- Idles on a fixed steel pin, 2 mm thick, in a toy's greased gearmotor, and passes the motor's turning on to the next wheel.
- Two fixed bosses, 6.8 mm apart, bound it along the pin. Heights are from the one on the motor's side.
- Driver: 10 teeth, profile shift +0.3, axis 11.5 mm away, from 4.0 to 7.2 mm.
- Driven wheel: 38 teeth, shift -0.3, thinned by 0.15 mm, axis 12.5 mm away on the opposite side, from 0.5 to 3.7 mm. It can float up by 0.2 mm and down by 0.4 mm.
- Both are module 0.5, 20 degrees.
- The driven wheel turns on a shaft 4.6 mm thick, which continues past this gear.
- The motor stands on the driver's axis. Its can reaches up to 2.2 mm, with a flat 3.95 mm from the pin's axis; its bearing boss, 6.1 mm across, ends at 3.8 mm.
- About 4,700 rpm, both ways; 7 mN m at most.
- Yearly need: 40,000.

The two centre distances settle the teeth: 36 on the wheel that meets the driver, 12 on the pinion that meets the next wheel. Their shifts of -0.3 and +0.3 mirror their partners'. The wheel's teeth are thinned by 0.15 mm for backlash.

Wheel and pinion are one acetal moulding, so no joint has to carry the torque. At the pinion that is 7 / 3 = 2.3 N, or about 6 MPa in a tooth over the 3.2 mm of contact.

The wheel is 2.5 mm wide and the pinion 3.9 mm long. Together they leave 0.2 mm of play at each boss. The wheel passes over the driven one with a 0.4 mm gap, which the play of both gears can just use up. Its tips reach 9.35 mm out and clear the passing shaft by 0.85 mm. They pass over the motor's bearing boss with a 0.3 mm gap, of which this gear's play can take 0.2 mm. The pinion's tips reach 3.65 mm out and clear the motor's can by 0.3 mm.

The bore is 2.08 mm, a free fit on the pin.

The part in CadQuery (millimetres):

```python
"""First gear. z points away from the motor's side; the boss there, from which the brief counts heights, ends at z = -9.2."""

import math
import cadquery as cq

MODULE, SHIFT, BACKLASH = 0.5, 0.3, 0.15  # the backlash comes off the wheels
FIRST_TEETH = (36, 12)
FIRST_Z = (-2.6, -5.1, -9)
PIN = 2
PIN_PLAY = 0.08


def gear_outline(plane, teeth, module, shift, phase=0.0, thinned=0.0):
    """Involute teeth of 20 degrees, thinned for backlash; the first points along x, turned on by phase pitches.

    The root lies inside the base circle; the flanks run radially between the two."""
    pressure, pitch_r = math.radians(20), module * teeth / 2
    base, tip, root = pitch_r * math.cos(pressure), pitch_r + module * (1 + shift), pitch_r - module * (1.25 - shift)
    involute = lambda angle: math.tan(angle) - angle
    half = (math.pi / 2 + 2 * shift * math.tan(pressure) - thinned / module) / teeth + involute(pressure)
    middle = (base + tip) / 2

    def flank(tooth, side, r):
        angle = 2 * math.pi * (tooth + phase) / teeth + side * (half - involute(math.acos(min(base / r, 1))))
        return r * math.cos(angle), r * math.sin(angle)

    outline = plane.moveTo(*flank(0, -1, root))
    for k in range(teeth):
        outline = (
            outline.lineTo(*flank(k, -1, base))
            .threePointArc(flank(k, -1, middle), flank(k, -1, tip))
            .lineTo(*flank(k, 1, tip))
            .threePointArc(flank(k, 1, middle), flank(k, 1, base))
            .lineTo(*flank(k, 1, root))
        )
        if k < teeth - 1:
            outline = outline.lineTo(*flank(k + 1, -1, root))
    return outline.close()


teeth = FIRST_TEETH
levels = FIRST_Z
bore = PIN + PIN_PLAY

top, step, foot = levels
wheel = gear_outline(
    cq.Workplane("XY").workplane(offset=step), teeth[0], MODULE, -SHIFT, 0.5, BACKLASH
).extrude(top - step)
pinion = gear_outline(
    cq.Workplane("XY").workplane(offset=foot), teeth[1], MODULE, SHIFT
).extrude(step - foot)

result = wheel.union(pinion).faces(">Z").workplane(origin=(0, 0, top)).hole(bore)
```
